Soft end of a robot's finger or thumb, 80 a year. Measured from the end joint's pivot, z to the tip and y to the gripping side:
- It presses with 5 N, mostly at z = 12, and also pushes keys with its very end.
- It covers a hard urethane core 17 mm wide. The core's front is flat at y = 6.7 up to z = 10, then curves to its end face at z = 21.7, y = -1. That face runs on to y = -3, where the core steps out again.
- When the joint folds to 90°, the previous link's pad fills a 14 mm radius about y = 17.5, z = -3 on a finger, and a 20 mm radius about y = 20.5, z = -9 on the thumb.
- The finger may reach 25 mm beyond the pivot.
- Dry rooms; frequent light knocks.

Both the face and the end of the finger touch things, so one pad wraps over both. I cast it in polyurethane of 30 Shore A onto the finished core, where it bonds. It covers the whole end, to keep its edge away from the place that presses keys. The outermost end is flat from y = -1.5 to y = -3.5, so with a pad that stopped at y = -3, where the core steps out, a key pushed squarely would meet the seam and 0.5 mm of hard core. I ask the core's designer to take off that 2.3 mm step, so that the end face at z = 21.7 runs right through to the back. The pad is drawn to suit: its edge there lies at y = -7.1, 2.3 mm behind the tip.

It is 2.3 mm thick on the flat front, which puts the gripping face at y = 9, and 2.3 mm at the end, which puts the tip at z = 24. Between them the outside runs on a 16 mm arc into a 6 mm nose, so contact can roll from face to tip without an edge. The sides are rounded by 3.5 mm.

The lower end slopes back from the joint. It clears the folded neighbour's pad by about 0.3 mm on a finger and 0.6 mm on the thumb, where a square end would run into it.

The model, in CadQuery:

```python
"""Tip pad."""

import cadquery as cq

TIP_L = 24
BONE_W, BACK, CREST, TIP_CREST = 17, 7.5, 11, 9
PAD_R = 3
TIP_BACK_R, TIP_NOSE, TIP_TOE, TIP_EDGE = 4, (0.4, 6), (18, 16), 3.5  # the blunt end: (y, radius) of its nose, (z, radius) of the arc up to the crest
TIP_PAD_T = 2.3  # on the flat front and over the whole end
TIP_START = 5.5
ARM_ROOM = 5.4


def outline(*corners):
    """A polygon; a third number rounds that corner."""
    points = [c[:2] for c in corners]
    sketch = cq.Sketch().polygon(points + points[:1])
    for u, v, r in (c for c in corners if len(c) > 2):
        sketch = sketch.vertices(cq.selectors.NearestToPointSelector((u, v, 0))).fillet(r).reset()
    return sketch


def tip_outline():
    (nose, nose_r), (toe, toe_r) = TIP_NOSE, TIP_TOE
    return outline((-BACK, 0), (TIP_CREST, 0), (TIP_CREST, toe, toe_r), (nose, TIP_L, nose_r), (-BACK, TIP_L, TIP_BACK_R))


def fingertip():
    """The skin of the tip with its pad."""
    lip = -ARM_ROOM
    room = (
        cq.Workplane("YZ", origin=(-BONE_W, 0, 0))
        .polyline([
            (-CREST, TIP_START - 1.5),
            (lip, TIP_START - 1.5),
            (lip, TIP_START),
            (6, TIP_START),
            (CREST, TIP_START + 6),
            (CREST, 2 * TIP_L),
            (-CREST, 2 * TIP_L),
        ])
        .close()
        .extrude(2 * BONE_W)
    )
    return (
        cq.Workplane("YZ", origin=(-BONE_W / 2, 0, 0))
        .placeSketch(tip_outline())
        .extrude(BONE_W)
        .faces("<X or >X")
        .edges("not <Z")
        .fillet(TIP_EDGE)
        .intersect(room)
        # the sloping heel, rounded on all but its lower edge
        .faces(cq.selectors.NearestToPointSelector((0, TIP_CREST, TIP_START)))
        .edges("not <Y")
        .fillet(PAD_R)
    )


def tip_core():
    """All that lies under the tip's pad, which covers its whole end."""
    seat, end = (TIP_CREST - TIP_PAD_T, 10), (-1, TIP_L - TIP_PAD_T)
    return (
        cq.Workplane("YZ", origin=(-BONE_W, 0, 0))
        .moveTo(*end)
        .lineTo(-4 * BACK, end[1])
        .lineTo(-4 * BACK, -TIP_L)
        .lineTo(seat[0], -TIP_L)
        .lineTo(*seat)
        .tangentArcPoint(end, relative=False)
        .close()
        .extrude(2 * BONE_W)
    )


result = fingertip().cut(tip_core())
```
